A walking toy rolls forward on small rollers in its soles, and the front one of each shoe must lock when pushed backward. The roller turns on a fixed 2 mm steel axle between faces 14.5 mm apart and carries two rubber tyres, each 12 mm in diameter and 5.3 mm wide. A pawl 2.4 mm wide hangs from a pin 9.5 mm behind the axle and 6 mm above it, and drops in between the tyres. The toy weighs about 4 N, and a tyre may grip with all of it. Front and rear rollers should be alike, which makes 800,000 a year.

Two tyres with the lock between them keep the load even on the axle. The hub is 14 mm long, which leaves 0.25 mm at each end, and the tyres leave 3.4 mm in the middle for a ratchet 2.9 mm wide.

The ratchet has 11 teeth. A pitch is 2π × 6/11 = 3.4 mm of floor, the most the shoe can slip back before it locks. The teeth rise 1 mm, to 9.2 mm diameter, and so stay 1.4 mm above the floor. Their locking faces are radial and their backs slope, so the pawl rides over them going forward.

4 N at the tyre becomes 4 × 6/4.1 = 6 N on a tooth, or 2.5 MPa over the pawl's width. Injection-moulded acetal carries that easily and runs on the bare axle with 0.12 mm of play. The hub tapers 1° toward chamfered ends, for the mould and for pushing the tyres on.

The model, in CadQuery:

```python
"""Roller. Hub for two tyres, with the ratchet between them.

z runs along the axle from the middle of the hub; in the shoe x points backward and y up.
"""

import math
import cadquery as cq

DRAFT = 1.0
RIB_DRAFT = 0.6
PIN_D = 2
ROLLER_HALF = 7
ROLLER_HUB_R = 3.5
RATCHET_R, RATCHET_TEETH, RATCHET_W = 4.6, 11, 2.9
PAWL_ANGLE = 78


def sin(angle):
    return math.sin(math.radians(angle))


def cos(angle):
    return math.cos(math.radians(angle))


def tan(angle):
    return math.tan(math.radians(angle))


def post(z0, z1, d, draft=RIB_DRAFT):
    """A round post or hole, d across at z0, that widens toward z1."""
    height = abs(z1 - z0)
    cone = cq.Solid.makeCone(
        d / 2, d / 2 + height * tan(draft), height, cq.Vector(0, 0, z0), cq.Vector(0, 0, z1 - z0)
    )
    return cq.Workplane(obj=cone)


def tyre_seat():
    """The diameter of a roller's hub at its ends."""
    return 2 * (ROLLER_HUB_R - (ROLLER_HALF - RATCHET_W / 2) * tan(DRAFT))


pitch = 360 / RATCHET_TEETH
hub = post(ROLLER_HALF, 1, tyre_seat(), DRAFT).faces(">Z").edges().chamfer(0.4)
bore = post(0, ROLLER_HALF + 1, PIN_D + 0.12)

tooth = [(ROLLER_HUB_R + 0.1, PAWL_ANGLE + 6), (RATCHET_R, PAWL_ANGLE + 6), (RATCHET_R, PAWL_ANGLE + 10)]
roller = (
    cq.Workplane("XY")
    .workplane(offset=-RATCHET_W / 2)
    .polyline([(r * cos(k * pitch + a), r * sin(k * pitch + a)) for k in range(RATCHET_TEETH) for r, a in tooth])
    .close()
    .extrude(RATCHET_W)
    .union(hub)
    .union(hub.mirror("XY"))
    .cut(bore)
    .cut(bore.mirror("XY"))
)

result = roller
```
